Between a servo motor and a strain wave reducer full of grease, this piece must put the motor's shaft on the reducer's axis with no more than 0.01 mm of play in each pilot, and keep the grease in. Its carrier has a 66 mm bore toward the reducer and, round it, a joint face at the bottom of a 94 mm recess 2 mm deep, with four M4 threads on an 84 mm circle from 22.5° and a 3 mm diamond pin at 180° on that circle, both seen from the motor, the pin's 2.97 mm head relieved along the radius; the motor, on the other side, is 60 mm square with a 49.99 mm pilot 2.5 mm high, four M4 screws on a 70 mm circle at 45°, a shaft seal, and a 30 mm shaft whose end must come 20 mm past the joint face. A 22 mm hub on the shaft is locked by set screws 10.8 mm past that face, the motor's peak torque is 1.9 N m, and 3,000 pieces are built a year.

With under 2 N m to hold, strength doesn't decide; roundness does. The flange is turned in 6061-T6, which machines quickly and needs no coating.

A 65.99 mm spigot in the 66 mm bore centres the flange, and a 50 mm bore in the flange centres the motor's 49.99 mm pilot. Each fit has 0.01 mm of play, so together they let the shaft lie at most 0.01 mm off the axis of the 66 mm bore. The rim is 93.6 mm, clear of its recess, so it can't argue with the spigot. The body is 10 mm thick, which puts the end of the 30 mm shaft 20 mm past the joint. The spigot stops at 6.5 mm, short of the hub's set screws, and its 40 mm bore leaves 9 mm round the hub.

Two O-rings close the grease room: one in a groove round the spigot, beyond the 3.3 mm land that guides it, and one in the face under the motor. The motor's own seal closes the way along its shaft. Both O-rings lie inside the circles of the motor's and the flange's screws, so none of those holes needs sealing. A reamed hole slides over the pin, which only sets the angle.

The part in CadQuery (millimetres):

```python
"""Shoulder motor flange. z = 0 is the joint face; the motor lies toward +z, the reducer toward -z."""

import cadquery as cq

CLOSE_PLAY = 0.01
LEAD_IN = 0.5
TAP_DRILL = {3: 2.5, 4: 3.3, 5: 4.2, 8: 6.8, 10: 8.5, 32: 30.5}
CLEAR = {3: 3.4, 4: 4.5, 5: 5.5, 8: 9, 10: 11}
PIN_D = 3
PIN_PLAY = 0.02
FLANGE_BORE = 66
ADAPTER_D = 94
ADAPTER_T = 10
ADAPTER_PCD = 84
ADAPTER_TURN = 22.5
ADAPTER_BORE = 40
SPIGOT_L, SPIGOT_LAND, RIM_PLAY, MOTOR_SEAL = 6.5, 3.3, 0.4, 53  # the spigot centres the flange, and its O-ring seals the reducer's grease room
MOTOR_PILOT, MOTOR_PCD = 50, 70
SEAL_CORD = 1.5
SEAL_GROOVE = (2, 1.15)
C = LEAD_IN


def revolved(profile):
    """A solid about z from its half section, (r, z) after (r, z)."""
    return cq.Workplane("XZ").polyline(profile).close().revolve(360, (0, 0, 0), (0, 1, 0))


def motor_flange_section(seal_bore):
    rim, pilot, bore = (ADAPTER_D - RIM_PLAY) / 2, MOTOR_PILOT / 2, ADAPTER_BORE / 2
    spigot, floor = (seal_bore - CLOSE_PLAY) / 2, ADAPTER_T - 3
    return [
        (bore, -SPIGOT_L), (spigot - 0.3, -SPIGOT_L), (spigot, 0.3 - SPIGOT_L), (spigot, 0),
        (rim - C, 0), (rim, C), (rim, ADAPTER_T - C), (rim - C, ADAPTER_T),
        (pilot + C, ADAPTER_T), (pilot, ADAPTER_T - C), (pilot, floor), (bore, floor),
    ]


width, depth = SEAL_GROOVE

spigot_groove = revolved([
    (FLANGE_BORE / 2 - depth, -SPIGOT_LAND),
    (FLANGE_BORE / 2, -SPIGOT_LAND),
    (FLANGE_BORE / 2, -SPIGOT_LAND - width),
    (FLANGE_BORE / 2 - depth, -SPIGOT_LAND - width),
])

inside = (MOTOR_SEAL + SEAL_CORD - width) / 2
motor_groove = revolved([
    (inside, ADAPTER_T),
    (inside + width, ADAPTER_T),
    (inside + width, ADAPTER_T - depth),
    (inside, ADAPTER_T - depth),
])

flange = revolved(motor_flange_section(FLANGE_BORE)).cut(spigot_groove).cut(motor_groove)

# adapter screws, motor threads with their tap drill, and the dowel hole
flange = (
    flange.copyWorkplane(cq.Workplane("XY", origin=(0, 0, ADAPTER_T)))
    .polarArray(ADAPTER_PCD / 2, ADAPTER_TURN, 360, 4)
    .hole(CLEAR[4])
    .polarArray(MOTOR_PCD / 2, 45, 360, 4)
    .cboreHole(TAP_DRILL[4], 4, 8.5)
    .pushPoints([(-ADAPTER_PCD / 2, 0)])
    .hole(PIN_D + PIN_PLAY)
)

result = flange
```
